- Carries a 33 kg robot arm with 12 kg at its tool. Datum: standing face and upright axis.
- Below: pedestal with four M8 threads at 45° to the axes and two 8 mm dowels at 0° and 180°, all on a 170 circle.
- Above: the first joint's spigot, 135.9 across and 14 long. Its socket's end face lies 101.5 up. The spigot has 16 radial M5 threads 8 below that face, the first at 11.25°, and a 5 mm pin at 0°. A rubber band 14 wide, 147 inside and 150 outside, covers the screws.
- Wires come down the middle to a panel socket at 90°: M20 × 1.5, 14 long, hexagon 24 across flats.
- A 156 × 3 cover closes the underside, with six M3 screws on a 146 circle. It may not touch the pedestal.
- Worst load: 433 N m overturning and 433 N m twisting.
- IP54, visible, 1,000 a year.

The foot is a hollow bell with bosses inside, so I cast it in A356 round a sand core and machine only its ends, seats and holes. It widens from the 147 socket to 199 at the stand, enough to put the bolts inside the edge.

Tilting about that edge, 433 N m pulls the farthest bolt with about 1.5 kN at worst. The bolts bear on bosses 18 thick, in 18 mm pockets that are open upward, so a straight key reaches them beside the neck. The neck's wall of 5 to 6 mm sees some 5 MPa in bending, and 7 together with the twist; casting sets it, not strength.

The standing flange is 8.5 thick with a 136 opening. A rebate 3.2 deep takes the 3 mm cover and keeps it clear of the pedestal, with a land 10 wide for sealant. The panel socket gets a flat 30 mm seat on a thickened pad, 27 up. The joint's pin enters a slot open to the top, so the arm lifts off without drawing it.

The model, in build123d:

```python
"""Foot."""

import math
from functools import cache
from build123d import *

SHOULDER_HEIGHT = 185  # mounting face to J2
SIZES = dict(
    name=("Large", "Medium", "Small"),
    # housing
    barrel=(150, 116, 86),  # outer diameter
    wall=(4.5, 4, 4),
    front=(82, 60, 54.5),  # origin to the reducer's output face
    port=(91.5, 74, 60.5),  # origin to the port's end face
    blend=(5, 4.5, 8),  # radius between port and barrel
    rim=(63, 41, 28),  # height of the slanted rim on the axis
    slant=(13.5, 18, 24),  # the rim rises toward the port
    rib=(11, 10, 10),  # inner flange that carries the drive
    # cap
    cap_top=(89.5, 75, 61),
    cap_taper=(16, 11, 11),
    cap_crown=(3, 4, 4),
    cap_edge=(9, 10, 10),
    cap_wall=(2.8, 2.5, 2.5),
    cap_circle=(130, 98, 69),  # screws
    cap_shift=(3, 2, 1.5),  # their circle lies toward the port
    cap_screws=((12, 25, 35), (20, 40), (20, 35)),  # length of each pair, from the port's side on
    # socket in each port, spigot on each output: radial screws and a pin under the band
    bore=(136, 104, 76),
    depth=(14, 11, 8),
    mouth=(114, 86, 62),  # opening in the socket's floor
    collar_bore=(106, 82, 57),  # leaves the radial threads blind, so that none passes the O-ring by
    radials=(16, 16, 12),
    radial_m=(5, 4, 3),
    radial_len=(14, 10, 8),
    radial_at=(8, 6.2, 4.4),  # from the socket's end face
    pin_len=(12, 10, 8),
    o_ring=(130, 98, 70),  # its free bore; it is stretched 1.5 to 3 % on its spigot
    # strain wave reducer, hat type with its own crossed roller bearing
    gear=(32, 25, 17),  # frame size: pitch circle in tenths of an inch
    gear_od=(142, 110, 80),
    gear_len=(42, 34, 26.5),
    gear_circle=(132, 102, 74),
    gear_m=(5, 4, 3),
    gear_screw=(45, 40, 35),
    stack_pin=(16, 16, 12),  # clocks reducer, front plate and carrier in the housing
    spline_od=(110, 85, 60),
    spline_w=(14, 10, 6.5),
    spline_circle=(100, 77, 54),
    spline_screws=(16, 16, 12),
    spline_screw=(35, 25, 20),
    cam_w=(14, 11, 8),
    cam_circle=(42.5, 33, 25),
    cam_m=(4, 3, 2.5),
    cam_screw=(16, 12, 10),
    gear_grams=(3100, 1440, 630),
    rated=(281, 140, 35),  # N m at the joint: the lesser of the reducer's average torque and the motor's at 70 % efficiency
    peak=(433, 204, 70),  # N m, the reducer's limit
    speed=(120, 150, 180),  # degrees a second
    # frameless motor
    stator=(115, 85, 60),
    stack=(25, 23, 10),
    winding=(6.5, 5.5, 4.5),  # end windings beyond the stack
    air=(87, 63, 43),  # stator's bore
    hub=(72, 51, 33),  # rotor's bore
    hub_press=(0.07, 0.05, 0.04),  # of the aluminium hub on the steel shaft; it still grips at 100 C
    stator_rim=(2.8, 2.2, 1.8),
    slots=(24, 18, 18),
    poles=(28, 20, 20),
    torque=(4.3, 2.4, 0.5),
    rpm=(2100, 2600, 3300),
    amps=(28, 17, 8.3),  # phase current at the joint's peak torque
    motor_grams=((549, 370, 367), (291, 170, 191), (68, 70, 54)),
    # rotor shaft, bearings and seals (bore, outside, width)
    nose=(35, 26, 20),
    shaft_bore=(31, 23, 17),
    flats=(37, 28, 19),
    ring_seat=(36, 27, 19),
    front_bearing=((50, 65, 7), (40, 52, 7), (30, 37, 4)),
    rear_bearing=((40, 50, 6), (30, 37, 4), (20, 27, 4)),
    wave_sheet=(0.65, 0.55, 0.4),  # strip of the wave washer that preloads the rear bearing
    tube_bearing=((25, 32, 4), (20, 27, 4), (15, 21, 4)),
    motor_seal=((50, 58, 4), (40, 47, 4), (30, 37, 4)),
    nose_seal=((35, 42, 4), (26, 34, 4), (20, 26, 4)),
    tube_bore=(22, 17, 12),
    shaft_groove=(48.8, 39, 29),  # snap rings WR and BR hold the front bearing against the wave generator's thrust
    bore_groove=(66.5, 53.5, 38.2),
    # front plate and motor carrier
    plate=(4, 3.5, 3),
    boss=(72, 58, 40.5),
    pilot_press=(0.07, 0.06, 0.05),  # of the plate in the carrier, H7/s6; its pilot in the flexspline has no play (H7/js6), and the reducer's screws draw it home
    flange=(4.5, 4, 3),
    lead_slot=((24, 9), (15.5, 6), (15.5, 6)),  # passes the motor's plug
    # spring-applied brake
    brake=(94, 68, 48),
    brake_len=(20, 15, 12),
    brake_circle=(84, 60, 40),
    brake_m=(4, 3, 3),
    brake_screw=(25, 20, 14),
    brake_torque=(4, 2, 0.6),  # times the ratio it is 1.4 times the rated torque or more, and under the reducer's limit
    brake_grams=(600, 250, 110),
    brake_watts=(12, 9, 6),
    # the brake's hand release
    yoke=((5, 2), (4, 2), (2.6, 1.5)),  # width and thickness
    fulcrum=(4, 3.5, 3),  # the pivot lies so far behind the toes
    thumb=((12, 5, 31), (10, 4, 20), (8, 3, 23)),  # the thumb piece: width, depth, and height over the brake
    key_side=(343, 208, 208),  # where a key reaches the encoder rings: through the port, or over the rim's low side
    # pillars, which locate the encoder plate and lead the board's heat to the carrier
    pillar=(12, 10, 8),
    pillar_circle=(108, 79, 57),
    # wires: 48 V into the joint and down its cable tube, phases
    bus_wire=(3.2, 3.2, 2.4),
    tube_wire=(3.2, 2.4, 2.4),
    phase_wire=(3, 2, 1.6),
)
SEAM = 1.5  # between the reducer's output face and the next link
SLIDE_RING = 5.6
BAND = 1.5
PORT_STEP = 1  # a port is so much slimmer than its barrel
SOCKET_FLOOR = 4
CORE_ROUND = 3
SINK = 0.2  # radial screws and pins lie so far under the band's seat
SLIP = 0.1
SLEEVE = 3  # carrier's wall round the stator
WAVE = 1.2  # working height of the wave washers
LIP = 1.3  # behind a bearing
SNAP_GROOVE = 1.6
SNAP_ROOM = 3
ENCODER_ROOM = 9.5
ENCODER_PLATE = 5
SPACER = 6
BOARD = 1.6
DRAFT, CAST_DRAFT = 1, 3  # degrees: on the tall bosses inside, and on the inlet's pad and the dowels' bosses
CLEAR = {2.5: 2.9, 3: 3.4, 4: 4.5, 5: 5.5, 8: 9}
SUNK_HEAD = 2.24  # ISO 10642, times the thread


def polar(r, degrees):
    return r * math.cos(math.radians(degrees)), r * math.sin(math.radians(degrees))


def around(count, half_step=False):
    return [(k + half_step / 2) * 360 / count for k in range(count)]


class Sizes:
    """A list of named sizes."""

    def __init__(self, **sizes):
        self.__dict__.update(sizes)


DRIVE_BOARD = Sizes(name="Drive board", d=100, hole=22, circle=91, notched=(), bridge=(-6, 38, 30, 14), plugs=dict(
    port=("Power connector", 0, 36, -13, 1), tube=("Power connector", 90, -14, 21, 1), motor=("Phase connector", 0, 36, 12, 1),
    port_control=("Control connector", 0, 34, -27.5, 1), tube_control=("Control connector", 90, -13, 37, 1), brake=("Brake connector", 156, 45, 0, 1), encoder=("Signal connector", 252, 45, 0, 1)),
    loop=((0, 30, 22.5), (24, 53, 22.5), (25, 52, 16), (26, 43, 14.5), (27, 37.5, 14.5)), tie=7.4)
ELBOW_BOARD = Sizes(name="Elbow board", d=88, hole=22, circle=79, notched=(1,), bridge=(-2, 31.5, 26, 10), plugs=dict(
    port=("Power connector", 0, 30, -11, 1), tube=("Wrist power connector", 270, 20, 0, -1), motor=("Elbow phase connector", 0, 29, 9.5, 1),
    port_control=("Control connector", 0, 27, -25, 1), tube_control=("Wrist control connector", 225, 17, 0, -1), brake=("Brake connector", 156, 39, 0, 1), encoder=("Signal connector", 204, 39, 0, 1)),
    loop=())
WRIST_BOARD = Sizes(name="Wrist board", d=64, hole=13, circle=57, notched=(2,), bridge=(-2, 24, 18, 7), plugs=dict(
    port=("Wrist power connector", 0, 20, -8.3, 1), tube=("Wrist power connector", 90, -5, 12, 1), motor=("Wrist phase connector", 0, 20, 7, 1),
    port_control=("Wrist control connector", 0, 9, -20.5, 1), tube_control=("Wrist control connector", 90, -6.5, 24, 1), brake=("Brake connector", 156, 27.5, 0, 1), encoder=("Signal connector", 262, 27.5, 0, 1)),
    loop=((0, 22, 15.5), (6, 20, 15.5), (8, 27, 13), (13, 25, 14), (15, 24, 9), (19, 21.5, 9)), tie=5.6)


def joint_sizes(column):
    """One column of the table, with the places along the axis that follow from it."""
    j = Sizes(**{key: row[column] for key, row in SIZES.items()})
    j.seat = j.barrel - 2 * BAND
    j.inner = j.barrel - 2 * j.wall
    j.left_out = ()  # of the ring of radial screws
    j.pitch_circle = j.gear * 2.54
    j.rated_amps = j.amps * j.rated / j.peak
    j.hat_bore = j.spline_od + 4.5
    j.carrier = j.stator + 2 * SLEEVE
    j.tube = j.tube_bearing[0]
    j.reader, j.reader_circle = j.tube + 33, j.tube + 27.5
    j.board = (DRIVE_BOARD, ELBOW_BOARD, WRIST_BOARD)[column]
    j.z_out = -j.front
    j.z_end = j.z_out - SEAM + SLIDE_RING
    j.z_spigot = j.z_out - SEAM - j.depth
    j.z_cam = j.z_out + 0.5 + j.cam_w
    j.z_ring = j.z_out + j.spline_w + 0.5
    j.z_gear = j.z_out + j.gear_len
    j.z_plate = j.z_gear + j.plate
    j.z_seat = j.z_plate + j.flange
    j.z_rib = j.z_seat + j.rib
    j.z_stack = j.z_plate + 1 + j.winding
    j.z_magnets = j.z_stack - 2
    j.z_wall = j.z_stack + j.stack + j.winding + 1.5
    j.z_rear = j.z_wall + j.rear_bearing[2] + WAVE + LIP
    j.z_brake = j.z_rear + j.brake_len
    j.z_reader = j.z_brake + ENCODER_ROOM
    j.z_holder = j.z_reader + BOARD
    j.z_board = j.z_holder + ENCODER_PLATE + SPACER
    j.z_bearing = j.z_plate - SNAP_ROOM - j.front_bearing[2]
    j.z_seal = j.z_bearing - SNAP_GROOVE - 0.6
    j.lead_circle = (j.stator - 2 * j.stator_rim + j.air + 2.6) / 2
    return j


LARGE, MEDIUM, SMALL = JOINTS = [joint_sizes(column) for column in range(3)]
FOOT = 199
FOOT_EDGE = 2  # chamfer at the stand
FOOT_FLANGE, FOOT_OPENING = 8.5, 136  # the foot stands on this flange
SOLE_REBATE = (156.4, 3.2)
FOOT_RIM = 27  # where the upright rim and the cone would meet
FOOT_NECK = 64  # where cone and neck would meet
FOOT_ROUNDS = (22, 30)  # rim to cone, cone to neck
FOOT_LEAN = (0.7, 1.4)  # draft of rim and neck over their height, outside and inside
FOOT_WALL = 5
FOOT_TOP = SHOULDER_HEIGHT - LARGE.front - SEAM
MOUNT_CIRCLE, MOUNT_M, MOUNT_BOLTS = 170, 8, (45, 135, 225, 315)  # 4 x M8 on PCD 170
POCKET, POCKET_FLOOR = 18, 18
DOWEL, DOWEL_DEPTH, DOWELS = 8, 8, (0, 180)  # H7
SOLE_CIRCLE = 146
SOLE_SCREWS = 6
SOLE_M = 3
INLET_Z = 27
INLET_Y = 98
INLET_PAD = 36
INLET_FACE = 30
INLET_M = 20
INLET_WALL = 9
UP = (Align.CENTER, Align.CENTER, Align.MIN)
DOWN = (Align.CENTER, Align.CENTER, Align.MAX)
FLIP = Rot(180, 0, 0)
FAR = 12  # cutting bodies run so far past the ends


def half_section(*corners):
    """Half the section of a round piece from (diameter, z) corners; a third size is that corner's chamfer, or if negative its radius."""
    with BuildSketch() as section:
        Polygon(*[(c[0] / 2, c[1]) for c in corners], align=None)
        for d, z, size in (c for c in corners if len(c) == 3):
            (chamfer if size > 0 else fillet)(section.vertices().sort_by_distance((d / 2, z, 0))[0], abs(size))
    return section.sketch


def turned(section):
    with BuildPart() as piece:
        revolve(Plane.XZ * section, Axis.Z)
    return piece.part


@cache
def bored(d, depth):
    """A blind hole with the drill's point under it."""
    return turned(half_section((0, 0), (d, 0), (d, -depth), (0, -depth - 0.3 * d)))


def radial(r, turn, z):
    """A place on a round wall, with its z looking outward."""
    return Rot(0, 0, turn) * Pos(r, 0, z) * Rot(0, 90, 0)


def on_circle(d, turns, z=0):
    return [Pos(*polar(d / 2, turn), z) for turn in turns]


def radial_places(s, r):
    """A socket's screws, at a radius. A socket's end face lies at z = 0 and looks along +z; its pin lies toward +x."""
    return [radial(r, turn, -s.radial_at) for k, turn in enumerate(around(s.radials, True)) if k not in s.left_out]


def radial_screws(s):
    return radial_places(s, s.seat / 2 - SINK)


def socket_room(s):
    return turned(half_section((0, 0), (0, -s.depth), (s.bore, -s.depth), (s.bore, -0.4), (s.bore + 0.8, 0)))


def sunk_hole(m, depth):
    """For a countersunk screw whose head's top lies at z = 0."""
    head, clear = SUNK_HEAD * m, CLEAR[m]
    return turned(half_section((0, 1), (head + 2, 1), (clear, (clear - head) / 2), (clear, -depth), (0, -depth)))


def key_slot(s):
    """Outline and depth of the slot that takes the spigot's pin. It is open to the end face, so a link comes off without a pin being drawn."""
    with BuildSketch() as outline:
        with Locations(((s.seat + s.bore) / 4, 0)):
            Rectangle((s.seat - s.bore) / 2 + 6, s.radial_m + SLIP)
    return outline.sketch, s.radial_at + s.radial_m / 2 + 0.5


@cache
def socket_holes(s):
    through = (s.seat - s.bore) / 2 + 0.5
    with BuildPart() as holes:
        with Locations(*radial_screws(s)):
            add(sunk_hole(s.radial_m, through))
        extrude(*key_slot(s), dir=(0, 0, -1))
    return holes.part


def foot_section(inside=False):
    """The bell: rim, cone and neck; or the room inside it."""
    inset, lean, low = FOOT_WALL * inside, FOOT_LEAN[inside], FOOT_FLANGE * inside
    rim, neck, top = FOOT / 2 - inset, (LARGE.barrel - PORT_STEP) / 2 - inset * 1.2, FOOT_TOP - LARGE.depth - SOCKET_FLOOR * inside
    corners = (rim, low), (rim - lean, FOOT_RIM - inset * 0.3), (neck + lean, FOOT_NECK - inset * 0.3), (neck, top)
    with BuildSketch() as section:
        Polygon((0, low), *corners, (0, top), align=None)
        for corner, radius in zip(corners, (CORE_ROUND * inside, FOOT_ROUNDS[0] - inset, FOOT_ROUNDS[1] + inset, inset)):
            if radius:
                fillet(section.vertices().sort_by_distance((*corner, 0))[0], radius)
    return section.sketch


def foot_room():
    with BuildPart() as room:
        add(turned(foot_section(inside=True)))
        with BuildSketch(Plane.XY.offset(FOOT_FLANGE)):  # bosses of the bolts and the inlet
            with Locations(*[Rot(0, 0, turn) * Pos(MOUNT_CIRCLE / 2 + 6, 0) for turn in MOUNT_BOLTS]):
                SlotCenterToCenter(12, POCKET + 7)
            with Locations((0, INLET_Y + 1)):
                RectangleRounded(INLET_PAD - 8, 2 * INLET_WALL, 4)
        extrude(amount=FOOT_TOP - LARGE.depth, taper=-DRAFT, mode=Mode.SUBTRACT)
        fillet([e for e in room.edges() if e.geom_type not in (GeomType.LINE, GeomType.CIRCLE)], CORE_ROUND)
        with BuildSketch(Plane.XY.offset(FOOT_FLANGE)):  # and of the dowels
            with Locations(*[Rot(0, 0, turn) * Pos(MOUNT_CIRCLE / 2 + 6, 0) for turn in DOWELS]):
                SlotCenterToCenter(12, DOWEL + 6)
        extrude(amount=DOWEL_DEPTH + 5 - FOOT_FLANGE, taper=CAST_DRAFT, mode=Mode.SUBTRACT)
    return room.part


def foot_bell():
    with BuildPart() as bell:
        add(turned(foot_section()))
        with BuildSketch():  # pad of the inlet
            with Locations((0, INLET_Y - 16)):
                RectangleRounded(INLET_PAD + 2, 38, 4)
        extrude(amount=INLET_Z + INLET_PAD / 2, taper=CAST_DRAFT)
        fillet(bell.edges().sort_by_distance((0, INLET_Y - FAR, INLET_Z + INLET_PAD / 2))[0], 3)
    return bell.part


def sole_screws(z):
    return [at * FLIP for at in on_circle(SOLE_CIRCLE, around(SOLE_SCREWS), z)]


(rebate, deep), edge = SOLE_REBATE, FOOT - 2 * FOOT_EDGE
with BuildPart() as piece:
    add(foot_bell())
    add(foot_room(), mode=Mode.SUBTRACT)
    add(turned(half_section((0, 0), (rebate + 0.8, 0), (rebate, 0.4), (rebate, deep), (FOOT_OPENING, deep), (FOOT_OPENING, FOOT_FLANGE), (0, FOOT_FLANGE))), mode=Mode.SUBTRACT)
    add(turned(half_section((edge, 0), (edge + 2 * FAR, 0), (edge + 2 * FAR, FAR))), mode=Mode.SUBTRACT)
    with Locations((0, 0, FOOT_TOP)):
        Cylinder(LARGE.seat / 2, LARGE.depth, align=DOWN)
        Cylinder(LARGE.mouth / 2, LARGE.depth + SOCKET_FLOOR, align=DOWN, mode=Mode.SUBTRACT)
        add(socket_room(LARGE), mode=Mode.SUBTRACT)
        add(socket_holes(LARGE), mode=Mode.SUBTRACT)
    with Locations(*on_circle(MOUNT_CIRCLE, MOUNT_BOLTS, POCKET_FLOOR)):
        Cylinder(POCKET / 2, FOOT_TOP, align=UP, mode=Mode.SUBTRACT)
        Cylinder(CLEAR[MOUNT_M] / 2, POCKET_FLOOR, align=DOWN, mode=Mode.SUBTRACT)
    with Locations(*[at * FLIP for at in on_circle(MOUNT_CIRCLE, DOWELS)]):
        add(bored(DOWEL, DOWEL_DEPTH), mode=Mode.SUBTRACT)
    with Locations(*sole_screws(0)):
        Cylinder(SOLE_M / 2, FOOT_FLANGE, align=DOWN, mode=Mode.SUBTRACT)
    with Locations(radial(INLET_Y, 90, INLET_Z)):
        Cylinder(INLET_FACE / 2, FAR, align=UP, mode=Mode.SUBTRACT)
        Cylinder(INLET_M / 2, 2 * INLET_WALL, align=DOWN, mode=Mode.SUBTRACT)

result = piece.part
```
